A servo motor's rear end needs a closure that carries the rear bearing and the encoder. Measured from the frame's rear face, the 28 × 8 mm bearing starts 3.5 mm inside the motor, slides, carries 68 N across and is pushed forward with 120 N by wave washers that need 2 mm behind it; the frame, 60 mm square with corner recesses that start 19 mm from the middle, offers a 55 mm bore with a 1 mm O-ring in the first 1.6 mm of its mouth, and M3 threads at (-16.5, 26.3) and its quarter turns, while the winding ends 3.9 mm inside, open to 35 mm in the middle, with a hump at the top, 15 mm wide at its rim, 2.7 mm inside. Outside, the encoder sits 8 mm back on a 14.94 mm collar with M2.5 screws on a 43 mm circle at 55, 115, 180, 245 and 305 degrees, and a cover of 52.8 mm bore with a 1.5 mm O-ring is held by M3 screws at (16, 26.3) and its quarter turns; 20,000 a year.

Bosses, ribs and pads on both sides of a thin plate call for a die casting, here in A380. Bearing seat, frame spigot and encoder register are then turned in one clamping, so that they share one axis.

The plate is 4.5 mm thick. A 34 mm boss reaches 5 mm into the motor, inside the winding's 35 mm opening, and leaves 3 mm of wall round the bearing. The seat's floor lies 2 mm behind the bearing, which is the washers' room. The ring between boss and spigot is cored out to a 3 mm web with six ribs.

The spigot is 3.5 mm long, but a 17 mm wide notch shortens it to 2.1 mm at the top, 0.6 mm clear of the hump. On the outside, a 52.5 mm ring with a groove takes the cover's O-ring. The cover sits on a land 1 mm high, and the bracket's own screws sit beside it, so the bracket stays closed when the cover comes off.

CAD program (CadQuery, mm):

```python
"""Rear bracket. Die casting; z = 0 lies on the frame."""

import math
import cadquery as cq

SIDE = 60
RECESS = 19  # from the middle to the walls of the corner recesses, which clear the mounting screws
RECESS_R = 7
EDGE_R = 1.5
LEAD_IN = 0.4
CAST_DRAFT = 1.5
CORE_DRAFT = 3
CAST_FILLET, CAST_EDGE = 1, 0.6
M3 = 3
M3_CLEAR = 3.4
M25 = 2.5
HEAD_ROOM = 6.6
TIE_X, TIE_Y = -16.5, 26.3  # one tie screw; the others follow at quarter turns
COVER_SCREW_X = 16
FRAME_AT = 7.5
SPIGOT_LENGTH, SPIGOT_PLAY, SPIGOT_WALL = 3.5, 0.02, 2
WEB_AT = 1.5  # floor of the cored ring between boss and spigot
RIB = 2
REAR_BEARING = (12, 28, 8, 17.1, 4.8)  # 6001, slides under the wave washers
REAR_BEARING_AT = 68
WAVE_T = 0.3
WAVE_HIGH = 1.4
WAVES = 3  # nested, they give 120 N: more than the rated thrust of 98 N, so the rotor never leaves its seat
WAVE_ROOM = WAVE_HIGH + (WAVES - 1) * WAVE_T
FRAME_LENGTH = 64
BRACKET_AT = FRAME_AT + FRAME_LENGTH
BRACKET_T = 4.5
BRACKET_LAND, LAND_STEP = 1, 0.3  # the cover sits on a raised land, the screws beside it
WIRE_NOTCH_WIDTH, WIRE_NOTCH_DEPTH = 17, 1.4  # in the spigot, over the phase wires
REAR_BOSS_D, REAR_BOSS_FRONT = 34, 5
COVER_SPIGOT_D, COVER_SPIGOT_BORE, COVER_SPIGOT_LENGTH, COVER_GLAND_FROM = 52.5, 47.5, 3.5, 0.6
COVER_GLAND_DEPTH = 1.2
COVER_GLAND_WIDTH = 2
BRACKET_RIBS, BRACKET_RIB_TURN = 6, 30  # turned clear of the encoder's screws
BASE_REGISTER = 15  # centres the encoder
ENCODER_SCREW_R, ENCODER_PAD = 21.5, 5.5
BASE_SCREW_ANGLES = (115, 245)
BOARD_SCREW_ANGLES = (55, 180, 305)  # uneven, so that the encoder fits one way only
COVER_SIDE = 59.7
COVER_EDGE_R = 2.2
COVER_PLAY = 0.3
STATOR_D = 55
QUARTERS = (0, 90, 180, 270)


def tan(degrees):
    return math.tan(math.radians(degrees))


def polar(radius, degrees):
    return radius * math.cos(math.radians(degrees)), radius * math.sin(math.radians(degrees))


def turned(x, y, degrees):
    c, s = polar(1, degrees)
    return x * c - y * s, x * s + y * c


TIE_HOLES = [turned(TIE_X, TIE_Y, a) for a in QUARTERS]
COVER_HOLES = [turned(COVER_SCREW_X, TIE_Y, a) for a in QUARTERS]
BASE_HOLES = [polar(ENCODER_SCREW_R, a) for a in BASE_SCREW_ANGLES]
BOARD_HOLES = [polar(ENCODER_SCREW_R, a) for a in BOARD_SCREW_ANGLES]


def round_piece(*points):
    """A round piece, from the (radius, z) corners of its half section."""
    return cq.Workplane("XZ").polyline(points).close().revolve(360, (0, 0, 0), (0, 1, 0))


def body_section(side=SIDE, recess=RECESS, recess_r=RECESS_R, edge_r=EDGE_R):
    """A square with a rounded recess at each corner."""
    quarter = [(side / 2, -recess), (side / 2, recess), (recess, recess)]
    points = [turned(x, y, a) for a in QUARTERS for x, y in quarter]
    return (
        cq.Sketch()
        .polygon(points + points[:1])
        .vertices("not(<X or >X or <Y or >Y)")
        .fillet(recess_r)
        .reset()
        .vertices("<X or >X or <Y or >Y")
        .fillet(edge_r)
        .reset()
    )


def screw_corners(bottom, height):
    """Room for the heads of the bracket's screws, open to side and recess."""
    return (
        cq.Workplane("XY", origin=(0, 0, bottom))
        .pushPoints([turned(TIE_X - HEAD_ROOM / 2, TIE_Y + HEAD_ROOM / 2, a) for a in QUARTERS])
        .rect(2 * HEAD_ROOM, 2 * HEAD_ROOM)
        .extrude(height)
        .edges("|Z")
        .fillet(HEAD_ROOM / 2)
    )


def cored_ring(inner, outer, floor, mouth, ribs, ribs_at, rib, rib_height):
    """The hollow between a bearing boss and the spigot, with draft, root fillets and ribs."""
    lean = (floor - mouth) * tan(CORE_DRAFT)
    hollow = (
        round_piece((inner + lean, floor), (outer - lean, floor), (outer, mouth), (inner, mouth))
        .faces(">Z")
        .edges("%CIRCLE")
        .fillet(CAST_FILLET)
    )
    root = rib / 2 + rib_height * tan(CORE_DRAFT)
    web = (
        cq.Workplane("YZ")
        .polyline([(-root, floor), (-rib / 2, floor - rib_height), (rib / 2, floor - rib_height), (root, floor)])
        .close()
        .extrude(2 * outer)
    )
    for n in range(ribs):
        hollow = hollow.cut(web.rotate((0, 0, 0), (0, 0, 1), ribs_at + n * 360 / ribs))
    return hollow


def bracket_land():
    """The land that the cover sits on; it leaves room for the bracket's screws."""
    height = BRACKET_LAND + CAST_EDGE
    bottom = BRACKET_T - height
    return (
        cq.Workplane("XY", origin=(0, 0, bottom))
        .placeSketch(body_section(COVER_SIDE, RECESS - LAND_STEP, RECESS_R + LAND_STEP, COVER_EDGE_R))
        .extrude(height)
        .cut(screw_corners(bottom, height))
    )


def wire_notch():
    """Keeps the bracket's spigot off the phase wires."""
    return (
        cq.Workplane("XY", origin=(0, STATOR_D / 2, WIRE_NOTCH_DEPTH - SPIGOT_LENGTH))
        .rect(WIRE_NOTCH_WIDTH, 4 * SPIGOT_WALL)
        .extrude(-SPIGOT_LENGTH)
    )


def in_cover_spigot(edge):
    """Whether an edge lies on the bracket's face, within the spigot for the cover."""
    x, y, z = edge.positionAt(0.5).toTuple()
    return abs(z - BRACKET_T) < 1e-5 and math.hypot(x, y) < COVER_SPIGOT_BORE / 2


spigot, boss, seat = (STATOR_D - SPIGOT_PLAY) / 2, REAR_BOSS_D / 2, REAR_BEARING[1] / 2
ring, back = COVER_SPIGOT_D / 2, BRACKET_T + COVER_SPIGOT_LENGTH
flank, groove = BRACKET_T + COVER_GLAND_FROM, (COVER_SPIGOT_D + COVER_PLAY) / 2 - COVER_GLAND_DEPTH
floor = REAR_BEARING_AT + REAR_BEARING[2] + WAVE_ROOM - BRACKET_AT
lean = COVER_SPIGOT_LENGTH * tan(CORE_DRAFT)

bracket = (
    cq.Workplane("XY")
    .placeSketch(body_section())
    .extrude(BRACKET_T - BRACKET_LAND, taper=CAST_DRAFT)
    .faces(">Z")
    .edges()
    .fillet(CAST_EDGE)
    .union(bracket_land())
)

# spigot for the frame and bearing boss
bracket = bracket.union(round_piece(
    (0, -REAR_BOSS_FRONT), (boss - (REAR_BOSS_FRONT - SPIGOT_LENGTH) * tan(CORE_DRAFT), -REAR_BOSS_FRONT), (boss, -SPIGOT_LENGTH),
    (spigot - LEAD_IN, -SPIGOT_LENGTH), (spigot, LEAD_IN - SPIGOT_LENGTH), (spigot, 0), (0, 0)))
bracket = bracket.cut(cored_ring(
    boss, spigot - SPIGOT_WALL, WEB_AT, -SPIGOT_LENGTH, BRACKET_RIBS, BRACKET_RIB_TURN, RIB, (WEB_AT + SPIGOT_LENGTH) / 2))
bracket = bracket.cut(wire_notch())

# spigot for the cover with its O-ring groove, hub and pads for the encoder
bracket = bracket.union(round_piece(
    (COVER_SPIGOT_BORE / 2 - lean, BRACKET_T), (ring, BRACKET_T), (ring, flank), (groove, flank), (groove, flank + COVER_GLAND_WIDTH),
    (ring, flank + COVER_GLAND_WIDTH), (ring, back - LEAD_IN), (ring - LEAD_IN, back), (COVER_SPIGOT_BORE / 2, back)))
hub = (
    cq.Workplane("XY", origin=(0, 0, BRACKET_T))
    .circle(boss - CAST_FILLET)
    .extrude(COVER_SPIGOT_LENGTH, taper=CORE_DRAFT)
)
pads = (
    cq.Workplane("XY", origin=(0, 0, BRACKET_T))
    .pushPoints(BASE_HOLES + BOARD_HOLES)
    .circle(ENCODER_PAD / 2 + 2 * lean)
    .extrude(COVER_SPIGOT_LENGTH, taper=CORE_DRAFT)
)
bracket = bracket.union(hub).union(pads)
bracket = bracket.edges().filter(in_cover_spigot).fillet(CAST_FILLET / 2)

# bearing seat H7 and the encoder's register
bracket = bracket.cut(round_piece(
    (0, -REAR_BOSS_FRONT), (seat + LEAD_IN, -REAR_BOSS_FRONT), (seat, LEAD_IN - REAR_BOSS_FRONT), (seat, floor), (BASE_REGISTER / 2, floor),
    (BASE_REGISTER / 2, back - LEAD_IN), (BASE_REGISTER / 2 + LEAD_IN, back), (0, back)))

result = (
    bracket.copyWorkplane(cq.Workplane("XY", origin=(0, 0, back)))
    .pushPoints(TIE_HOLES)
    .hole(M3_CLEAR)
    .pushPoints(COVER_HOLES)
    .hole(M3)
    .pushPoints(BASE_HOLES + BOARD_HOLES)
    .hole(M25)
)
```
